Your part closes the top of a hollow spindle from which a 13 kg camera head hangs. The spindle goes up through a crossed-roller bearing of 50 mm bore, and your part keeps it from dropping out: the whole weight passes through it into the bearing's inner ring.

Zero is the top of that ring, which reaches Ø64. The spindle ends 2.2 lower, with a 26 mm bore and four M4 threads on a 38 circle. A Ø22 slip ring stands still in the bore. A magnetic code ring, 48 × 64 × 2, is to be carried concentrically with its top at 7, since the read head sits 0.7 above it. A fixed ring with a 72 mm bore surrounds you. Speed is one turn a second. Twelve a year, indoors of a sealed drum.

Concentricity matters most, because the encoder reads off this piece, so I turn it from 6061 with its diameters about one axis and drill it afterwards. A pilot of Ø49.96 enters the bearing by 2 mm. The spindle ends 2.2 down, which leaves 0.2 mm, and the screws therefore clamp the bearing ring instead of bottoming.

The flange is Ø58 and 5 mm thick: 4 mm of it bears on the inner ring all round. Above it a Ø47.96 step, 2 mm high, centres the code ring at the right height.

The four M4 screws share 13 × 9.81 = 128 N, or 32 N each, which is little beside their preload. Their heads sit on the step, inside the code ring. The 26 mm bore matches the spindle and clears the slip ring by 2 mm.

CAD program (FreeCAD, mm):

```python
"""Spindle cap."""

import FreeCAD as App
import Part
from FreeCAD import Vector
from math import cos, radians, sin

CLEAR = {2.5: 2.9, 3: 3.4, 4: 4.5, 5: 5.5, 6: 6.6}
LEAD = 0.5
PILOT_PLAY = 0.04
PAN_BEARING, PAN_SEAL = (50, 80, 13, 64), (58, 72, 8)  # crossed rollers RB5013; shaft seal
SPINDLE_BORE = 26
SPINDLE_PCD = 38
SPINDLE_CAP_T = 5
CODE_RING = (48, 64, 2)
Z = Vector(0, 0, 1)


def polar(radius, angle):
    return radius * cos(radians(angle)), radius * sin(radians(angle))


def circle_of(diameter, count, start=0):
    return [polar(diameter / 2, start + 360 * k / count) for k in range(count)]


def half_section(points):
    """A turned section from (diameter, z); a third number chamfers that corner."""
    corners = [Vector(p[0] / 2, 0, p[1]) for p in points]
    outline = []
    for i, p in enumerate(points):
        corner = corners[i]
        if len(p) == 3:
            for neighbour in (corners[i - 1], corners[(i + 1) % len(corners)]):
                outline.append(corner + (neighbour - corner).normalize() * p[2])
        else:
            outline.append(corner)
    return Part.Face(Part.makePolygon(outline + [outline[0]]))


def drill(shape, points, z, diameter, depth):
    """Holes from height z down."""
    return shape.cut([Part.makeCylinder(diameter / 2, depth, Vector(x, y, z - depth)) for x, y in points])


def make_spindle_cap():
    """Clamps the bearing's inner ring and carries the code ring."""
    pilot, hub, top = PAN_BEARING[0] - PILOT_PLAY, CODE_RING[0] - PILOT_PLAY, SPINDLE_CAP_T + CODE_RING[2]
    section = half_section([(SPINDLE_BORE, -2), (pilot, -2, LEAD), (pilot, 0), (PAN_SEAL[0], 0, 0.3), (PAN_SEAL[0], SPINDLE_CAP_T, 0.3), (hub, SPINDLE_CAP_T),
                            (hub, top, LEAD), (SPINDLE_BORE, top, LEAD)])
    cap = section.revolve(Vector(0, 0, 0), Z, 360)
    return drill(cap, circle_of(SPINDLE_PCD, 4), top, CLEAR[4], top + 2)


result = make_spindle_cap()
Part.show(result)
```
